The arms of our camera yoke need an outer skin that looks finished on stage, 600 a year, the same for left and right. Distances are outward from the arm's inner face; heights are from the tilt axis, in mm.

The arm's plate closes the inner side and will be cut to fit your opening. Inside, a belt wheel reaches 25.6 from the axis all round, between 12 and 21.3 out. A motor shaft and a sensor's screws reach 30.5 out; in the left arm, the camera's leads loop out to 30.9. The frame's lower edge is at -113.5; the base, over which the arm pans, is at -123.

Four M3 threads in the frame's sides take your piece: 8 out, at heights -89 and -9. The frame is 66 wide at the lower pair and 62.5 at the upper, and its sides reach 15 out. About 3 W of motor heat is released inside. It is handled in rental use and comes off for adjustment.

Six hundred faceted skins a year, handled on tour, justify a mould. I choose PC-ABS V0 for toughness and flame resistance beside a warm motor.

The shell is 72 mm wide, 147 mm high and 34 mm deep, with 2.5 mm walls and 1° of draft. The depth leaves 1 mm beyond the motor shaft and 0.6 mm beyond the leads, and the top about 1 mm over the belt. The foot ends 5.5 mm above the base. The shape is symmetrical about its upright middle, so one cavity serves both arms.

All of it draws from a straight-pull tool, except the four side holes. Those are drilled in a jig afterwards, which saves two slides. They are 4 mm for M3 screws.

The frame is narrower than the shell, so tightening a screw would pull the wall in. Pairs of 1.1 mm ribs beside each hole bear on the frame: short ones at the lower pair, longer at the upper. Shallow grooves, 1.2 mm deep, mark the outer face. Upright sides could scuff as the tool opens, so theirs have 1° of draft too, which narrows each groove by 0.02 mm a side at its floor.

The part in CadQuery (millimetres):

```python
"""Arm cover. x (u) runs across the arm, y (v) up and z (w) outward from the arm's inner face; the tilt axis is at y = 241.5."""

import math
import cadquery as cq

SHEET = 1.5
WALL = 2.5
DRAFT = 1
RIB_DRAFT = 0.6
M4 = 4
NEST_PLAY = 0.25  # a side, between the frame's two bent sheets at the lower screws
BRIDGE_Y = 33
ARM_FLANGE = 15
ARM_Y = BRIDGE_Y - SHEET - NEST_PLAY
SHELL_U, SHELL_W, SHELL_BOTTOM, SHELL_TOP = 36, 34, 124, 271
SHELL_SHOULDER = [(33.3, 267), (26.3, SHELL_TOP)]
SHELL_SIDE_TOP, SHELL_ROUND = 262, 1
SHELL_TOP_BEVEL = [(23, SHELL_TOP), (SHELL_W, 255.5)]  # w, v
SHELL_FOOT_FACET = [(35.5, SHELL_BOTTOM, 20.5), (35.5, 141, 27.5), (16.5, SHELL_BOTTOM, SHELL_W)]
SHELL_EDGE_BEVELS = [([(21.5, 266), (32.3, 236), (36.5, 212)], 23), ([(36.5, 203), (32.6, 170), (22.5, 120)], 38)]  # the curve on the outer face, the slope
GROOVE_SINK = 1.2
SHELL_GROOVES = [[(22.6, 228.3), (21, 232.3)], [(15.2, 218.7), (13.6, 222.7)], [(2.4, 128), (2.7, 175.5), (9, 175.5), (10.4, 178), (9, 211)]]  # half outlines
SHELL_SCREW_W, SHELL_SCREW_Z, SHELL_RIB, SHELL_RIB_AT = 8, (152.5, 232.5), 1.1, 3.5
SIDES = (-1, 1)


def tan(degrees):
    return math.tan(math.radians(degrees))


def mirrored(half):
    """A closed outline from its right half, given from the bottom up."""
    return [*half, *[(-x, y) for x, y in reversed(half)]]


def shell_outline(inset=0.0):
    outline = cq.Workplane().polyline(
        mirrored([(SHELL_U, SHELL_BOTTOM), (SHELL_U, SHELL_SIDE_TOP), *SHELL_SHOULDER])
    ).close()
    if inset:
        outline = outline.offset2D(-inset, "intersection")
    return outline.val()


def outside(origin, inward, inset):
    """The block to cut away behind a facet that is sunk by the inset."""
    return (
        cq.Workplane(cq.Plane(origin=origin, normal=inward))
        .workplane(offset=inset)
        .rect(2 * SHELL_TOP, 2 * SHELL_TOP)
        .extrude(-100)
    )


def arm_cover_body(inset=0.0):
    """The faceted outside of an arm cover; with an inset, the room that lies so far under it."""
    (bevel_w, bevel_v), (face_w, face_v) = SHELL_TOP_BEVEL
    sections = [
        shell_outline(inset + w * tan(DRAFT)).translate(cq.Vector(0, 0, w))
        for w in (-inset, SHELL_W - inset)
    ]
    body = cq.Workplane(obj=cq.Solid.makeLoft(sections, True))
    body = body.cut(outside((0, bevel_v, bevel_w), (0, bevel_w - face_w, face_v - bevel_v), inset))
    for s in SIDES:
        a, b, c = (cq.Vector(s * u, v, w) for u, v, w in SHELL_FOOT_FACET)
        body = body.cut(outside(a, (c - a).cross(b - a) * s, inset))
        for curve, slope in SHELL_EDGE_BEVELS:
            down = cq.Vector(s * math.cos(math.radians(slope)), 0, -math.sin(math.radians(slope)))
            inward = cq.Vector(s * down.z, 0, -abs(down.x)) * inset
            start, middle, end = (cq.Vector(s * u, v, SHELL_W) + inward - down * 3 for u, v in curve)
            edge = (
                cq.Workplane(origin=(0, 0, start.z))
                .moveTo(start.x, start.y)
                .threePointArc((middle.x, middle.y), (end.x, end.y))
                .lineTo(s * 2 * SHELL_U, end.y)
                .lineTo(s * 2 * SHELL_U, start.y)
                .close()
                .val()
            )
            body = body.cut(cq.Workplane(obj=cq.Solid.extrudeLinear(edge, [], down * SHELL_U)))
    return body.edges().filter(lambda e: e.BoundingBox().zmax > 0.01).fillet(SHELL_ROUND)


def arm_cover_room():
    """The hollow under an arm cover, between its ribs."""
    room = arm_cover_body(WALL)
    spread = 2 * SHELL_W * tan(RIB_DRAFT)
    for v, seat in zip(SHELL_SCREW_Z, (BRIDGE_Y, ARM_Y)):  # they bear on the frame beside each screw
        depth = SHELL_U - seat - ARM_FLANGE * tan(RIB_DRAFT)
        for s in SIDES:
            for side in SIDES:
                rib = (
                    cq.Workplane(origin=(s * (SHELL_U - depth / 2), v + side * SHELL_RIB_AT, 0))
                    .rect(depth, SHELL_RIB)
                    .workplane(offset=SHELL_W)
                    .rect(depth + spread, SHELL_RIB + spread)
                    .loft(ruled=True)
                )
                room = room.cut(rib)
    return room


def arm_cover_blank():
    """The cover as moulded, before its screw holes are drilled."""
    cover = arm_cover_body().cut(arm_cover_room())
    for half in SHELL_GROOVES:
        outline = mirrored(half)
        mark = cq.Sketch().polygon([*outline, outline[0]]).vertices().fillet(0.8).reset()
        groove = (
            cq.Workplane(origin=(0, 0, SHELL_W))
            .placeSketch(mark)
            .extrude(-GROOVE_SINK, taper=DRAFT)  # narrower at the floor, so that the tool leaves them clean
        )
        cover = cover.cut(groove)
    return cover


screw_holes = (
    cq.Workplane("YZ")
    .pushPoints([(v, SHELL_SCREW_W) for v in SHELL_SCREW_Z])
    .circle(M4 / 2)
    .extrude(SHELL_U, both=True)
)

result = arm_cover_blank().cut(screw_holes)
```
